This part is the pivot of a walking robot's knee, 200 a year. It passes through 15 mm holes in two side plates, each 4 mm thick, whose outer faces are 50 mm apart; bearings of 15 mm bore, sleeves and shims fill the 42 mm between them, and the whole stack must be clamped endwise, with a loose cap 21 mm across and an M5 countersunk screw closing the inner side. At worst the shin presses 5,300 N upward near the middle of the span, the bearings must stay in line, and outside the plates there is 5 mm of room before the covers.

Taken as one force midway between the plates' centres, 46 mm apart, 5,300 N bends the axle with 5,300 × 46 / 4 = 61,000 N·mm. On a 15 mm solid round that is 184 MPa, which quenched and tempered 42CrMo4 bears easily. Aluminium might bear it too, but would bend three times as far; steel gives about 0.02 mm.

The shank is 14.98 mm, so bearings and plates slide on by hand. A head of 22 mm, only 2 mm thick, bears on the outer plate. The shank is 49.2 mm long and ends 0.8 mm short of the other plate's face. Without that gap the cap would bottom on the axle and leave the stack loose. A gap of 0.3 mm would be too small: each of the four bearings in the stack may be 0.12 mm under its nominal width, 0.48 mm in all, and the cap would then bottom 0.18 mm too soon. The 0.8 mm leaves another 0.32 mm for thin plates, sleeves and shims.

The end has an M5 thread 11 mm deep and a 1 mm chamfer to lead it through the stack. It is turned from bar that is already heat-treated, so nothing distorts afterwards, and then blackened.

The part in CadQuery (millimetres):

```python
"""Knee axle. A headed pin that stops just short of its cap, so that the screw clamps the stack."""

import cadquery as cq

PITCH = {2: 0.4, 2.5: 0.45, 3: 0.5, 4: 0.7, 5: 0.8, 6: 1, 8: 1.25}
BEARING_6002 = (15, 32, 9)
SLOT = 21                                  # half the gap between the side plates
THIGH_PLATE = 4


def tap(body, size, depth):
    """A blind tapped hole in the lower end; the tap drill runs on past the thread."""
    return (
        body.faces("<Z").workplane(origin=(0, 0, 0))
        .cboreHole(size - PITCH[size], size, depth, depth + 2 * PITCH[size])
    )


diameter = BEARING_6002[0]
grip = 2 * (SLOT + THIGH_PLATE)
end = 0.8 - grip                           # the four bearings may make the stack 0.48 short

head = cq.Workplane("XY").circle((diameter + 7) / 2).extrude(2).faces(">Z").edges().chamfer(0.5)
shank = cq.Workplane("XY").circle((diameter - 0.02) / 2).extrude(end).faces("<Z").edges().chamfer(1)
axle = tap(head.union(shank), 5, 11)

result = axle
```
